The motor's code disc needs a hub to carry it on the rear end of the shaft. Measure from the disc's seating face on the shaft axis, +z toward the motor.

The disc is thin polycarbonate, 26 mm across and 0.5 mm thick, with an 11 mm bore; it is glued on, and its 1,000 lines must run true. The shaft end is 7.98 mm across and runs from z −7.5 to a 12 mm step at z +1.5. A flat on its +x side, 3.5 mm from the axis, covers z −7.5 to +0.5.

An optical reader straddles the disc, and its arms come within 9 mm of the axis. The end cover's floor is at z −10. The hub turns at up to 2,000 rpm, carries no load, and must not creep on the shaft. 20,000 a year.

Running true matters most, so bore, neck and disc seat are turned from 6061-T6 bar in one chucking. The bore is 8 mm and has 0.02 mm of play on the shaft. The neck is 10.96 mm, 0.04 mm under the disc's bore.

The neck is 1.5 mm long. Pushed home against the shaft's step, it puts the disc at its height with no gauge.

The body is 15 mm across. That gives the disc a glued ring 2 mm wide and leaves 1.5 mm to the reader's arms. It is 7 mm long and ends 3 mm above the cover's floor. An M3 thread at half its length takes a set screw onto the shaft's flat, which stops the hub from creeping round.

CAD program (FreeCAD, mm):

```python
"""Disc hub. z = 0 is the face under the code disc."""

import FreeCAD as App
import Part
from FreeCAD import Vector

EDGE = 0.3
STUB_D = 8
HUB_D = 15
HUB_L = 7
HUB_NECK_D = 11
HUB_NECK_L = 1.5
HUB_NECK_PLAY = 0.04


def turned(points):
    """A solid turned about z, from the (r, z) points of its half section."""
    half = Part.makePolygon([Vector(r, 0, z) for r, z in points + points[:1]])
    return Part.Face(half).revolve(Vector(0, 0, 0), Vector(0, 0, 1), 360)


bore, neck, rim = STUB_D / 2, (HUB_NECK_D - HUB_NECK_PLAY) / 2, HUB_D / 2
hub = turned([(bore, -HUB_L), (rim - EDGE, -HUB_L), (rim, EDGE - HUB_L), (rim, 0), (neck, 0), (neck, HUB_NECK_L - EDGE), (neck - EDGE, HUB_NECK_L),
              (bore + EDGE, HUB_NECK_L), (bore, HUB_NECK_L - EDGE)])
hub = hub.cut(Part.makeCylinder(3 / 2, rim + 1, Vector(0, 0, -HUB_L / 2), Vector(1, 0, 0)))  # M3

result = hub
Part.show(result)
```
